A digging scoop hangs from the wrist of a rover's arm. This part swings with the scoop, 90° either way, and joins it to the wrist servo.

Datum: the wrist's axis and the plane of the servo's ears. On one side, the servo's horn presents a 20 mm face 17 mm ahead of the plane, with two M3 threads on a 14 mm circle and a central screw. That screw stays slack, so that the horn is free to slide on its spline. On the other, the fixed yoke ends 33 mm behind the plane. There a pivot runs in a plain bush, 10 mm outside, with a 1 mm flange against the yoke; it takes the thrust both ways. The yoke's corners reach 25 mm from the axis.

The scoop's back lies 32 mm from the axis, with M3 threads 2.5 mm ahead of the plane and 21.5 mm behind it.

The ground can push with 90 N along the axis, 123 mm from it. Sand everywhere. Two a year.

The thrust of 90 N enters at the pivot and bends that arm over 30 mm. In sheet 4 mm thick and 26 mm wide this gives 2,700 N mm / 69 mm³ = 39 MPa. The load's lever bends the web at its screws: 200 N x 16.5 mm / 60 mm³ = 55 MPa. 2 mm sheet would see four times that and yield. So it is a U of 4 mm sheet, laser-cut and bent to a 5 mm inner radius.

The inner faces stand 51 mm apart: one on the horn, one on the bush's flange. Both arm ends have a 13 mm radius, which leaves 8 mm of metal round the 10 mm hole for the bush. The horn's side has a 6 mm hole to reach the central screw, and two 3.4 mm holes.

The web's inner face lies 28 mm from the axis, so even the screw heads on it pass the yoke's corners by over 1 mm. The holes that must line up are drilled after bending.

The part in CadQuery (millimetres):

```python
"""Wrist fork."""

import cadquery as cq

CLEAR = {2.5: 2.9, 3: 3.4, 4: 4.5, 5: 5.5}  # clearance holes, ISO 273 medium
BRACKET_T = 2
HORN_Z = 17
HORN_PCD = 14
HORN_SCREWS = [(HORN_PCD / 2, 0), (-HORN_PCD / 2, 0)]
PINION_BORE = 6
FORK_WEB, FORK_W, FORK_REAR, FORK_SCREW = 32, 26, -38, 12
FORK_MID = (HORN_Z + BRACKET_T + FORK_REAR) / 2
WRIST_FORK_T = 4
WRIST_FORK_R = 5
WRIST_PIVOT_D = 8


def level(z):
    return cq.Workplane("XY", origin=(0, 0, z))


FORK_SCREWS = [(0, end * FORK_SCREW) for end in (1, -1)]
thick = WRIST_FORK_T
radius = WRIST_FORK_R
outer = radius + thick
pivot = WRIST_PIVOT_D + 2

# bent strip
fork = (
    cq.Workplane("XZ")
    .moveTo(0, HORN_Z + thick)
    .lineTo(FORK_WEB - outer, HORN_Z + thick)
    .tangentArcPoint((outer, -outer))
    .lineTo(FORK_WEB, FORK_REAR + outer)
    .tangentArcPoint((-outer, -outer))
    .lineTo(0, FORK_REAR)
    .lineTo(0, FORK_REAR + thick)
    .lineTo(FORK_WEB - outer, FORK_REAR + thick)
    .tangentArcPoint((radius, radius))
    .lineTo(FORK_WEB - thick, HORN_Z - radius)
    .tangentArcPoint((-radius, radius))
    .lineTo(0, HORN_Z)
    .close()
    .extrude(FORK_W / 2, both=True)
)

# round ends of the arms
fork = fork.union(level(HORN_Z).circle(FORK_W / 2).extrude(thick))
fork = fork.union(level(FORK_REAR).circle(FORK_W / 2).extrude(thick))

# holes for the horn, the pivot and the web's screws
fork = fork.cut(level(HORN_Z).circle(PINION_BORE / 2).extrude(thick))
fork = fork.cut(level(HORN_Z).pushPoints(HORN_SCREWS).circle(CLEAR[3] / 2).extrude(thick))
fork = fork.cut(level(FORK_REAR).circle(pivot / 2).extrude(thick))
fork = fork.cut(
    cq.Workplane("YZ", origin=(FORK_WEB, 0, FORK_MID))
    .pushPoints(FORK_SCREWS)
    .circle(CLEAR[3] / 2)
    .extrude(-thick)
)

result = fork
```
